We need a window for the white position light in the nose of a drone's motor pod: 4,000 a year, outdoors, washed with jets, knocked in transport.

Take the rotor axis as z and the light's direction as -y. The window is bonded into a pocket of 20.7 x 9.3 with 3.55 corners, centred at x 0, z 14.6. Behind it stands a light board with three LEDs in a row; its front face is at y -28, and the window rests on it.

The pod's skin around the pocket is a cone: radius 33.3 at z 34, narrowing downward by 2.6 degrees a side, its top leaning 4 degrees toward -y about the point (0, 0, 34). The window should follow that skin and stand out by less than 1 mm. The three LEDs should read as one light, not as three points.

Polycarbonate survives knocks and comes in a milky grade that diffuses light, and injection moulding gives the curved face and the optics in one shot.

The rim is 20.4 x 9, which leaves 0.15 all round for the glue that also seals it. Its back is flat and rests on the light board. Behind the face the lens is hollow, with side walls of 1.2, so the LEDs have room and no thick section sinks.

The face is cut from the pod's own cone. The rim lies practically flush, and a middle panel stands 0.5 proud. Six upright flutes, 0.2 deep, and two level grooves break up the three bright points. They do not make one light of them: seen from the front, a flute bends the light by about 12 degrees at its edges, which shifts an LED's image sideways by less than 0.7, so in clear polycarbonate three points would remain from nearby. The lens is therefore moulded in a diffusing, milky grade, which holds back some of the light; the brief sets no figure for brightness. That grade alone would still show three bright patches if the LEDs were spread along the board, since the inside of the face is only 2.2 in front of it. The patches of flat LEDs merge into one when the LEDs are no further apart than their distance from the face, and an LED 0.7 high leaves 2.2 - 0.7 = 1.5. So the light board's designer is asked for flat LEDs at most 0.7 high, side by side in the middle of the board and at most 1.5 from centre to centre. The sides taper toward the front so that the part leaves the mould along y.

CAD program (build123d, mm):

```python
"""Lens, in milky polycarbonate. Drawn where it sits in the nose, since its face is part of the hull's cone."""

import math
from build123d import *

TUBE_Z = 15.6
POD_TOP = 34
POD_R = 33.3
DRAFT = 1
HULL_TAPER = 2.6
HULL_LEAN = 4
LAMP_Z, LENS_W, LENS_H, LENS_R, LENS_PROUD, LENS_WALL = 14.6, 20.4, 9, 3.4, 0.5, 1.2
LAMP_Y = -27.2
LAMP_BOARD_T = 0.8
FLUTES, FLUTE_STEP, FLUTE_ROW, FLUTE_R, FLUTE_DEPTH = 6, 4.4, 2.2, 3, 0.2
BELOW = (Align.CENTER, Align.CENTER, Align.MAX)
HULL = Location((0, 0, POD_TOP), (HULL_LEAN, 0, 0))


def tan(degrees):
    return math.tan(math.radians(degrees))


def across(y, z=TUBE_Z):
    """A plane square to the y axis, looking along +y."""
    return Plane((0, y, z), x_dir=(1, 0, 0), z_dir=(0, 1, 0))


def hull_cone(grow=0):
    above, below = 6, 44
    with BuildPart() as cone:
        with Locations(HULL):
            with Locations((0, 0, above)):
                Cone(POD_R + grow - below * tan(HULL_TAPER), POD_R + grow + above * tan(HULL_TAPER), above + below, align=BELOW)
    return cone.part


def lens_hollow():
    with BuildPart() as hollow:
        with BuildSketch(across(LAMP_Y - LAMP_BOARD_T, LAMP_Z)):
            RectangleRounded(LENS_W - 2 * LENS_WALL, LENS_H - 2 * LENS_WALL, LENS_R - LENS_WALL)
        extrude(amount=-6, taper=DRAFT)
        add(hull_cone(0.2 - LENS_WALL), mode=Mode.INTERSECT)
    return hollow.part


back = across(LAMP_Y - LAMP_BOARD_T, LAMP_Z)
with BuildPart() as panel:
    with BuildSketch(back):
        RectangleRounded(LENS_W - 2.8, LENS_H - 2.2, LENS_R - 1.3)
    extrude(amount=-6, taper=DRAFT)
    add(hull_cone(LENS_PROUD), mode=Mode.INTERSECT)
    # upright flutes and two level grooves spread the light
    face = POD_R + LENS_PROUD - FLUTE_DEPTH
    depth = POD_TOP - LAMP_Z - POD_R * tan(HULL_LEAN)
    for k in range(FLUTES):
        with Locations(HULL * Rot(0, 0, (k - (FLUTES - 1) / 2) * FLUTE_STEP) * Pos(0, -face - FLUTE_R, 0) * Rot(HULL_TAPER, 0, 0) * Pos(0, 0, -depth)):
            Cylinder(FLUTE_R, 2 * LENS_H, mode=Mode.SUBTRACT)
    for down in (depth - FLUTE_ROW / 2, depth + FLUTE_ROW / 2):
        with Locations(HULL * Pos(0, 0, -down)):
            Torus(face + 0.4 - down * tan(HULL_TAPER), 0.5, mode=Mode.SUBTRACT)
with BuildPart() as lens:
    with BuildSketch(back):
        RectangleRounded(LENS_W, LENS_H, LENS_R)
    extrude(amount=-6, taper=DRAFT / 2)
    add(hull_cone(0.1), mode=Mode.INTERSECT)
    add(panel.part)
    add(lens_hollow(), mode=Mode.SUBTRACT)

result = lens.part
```
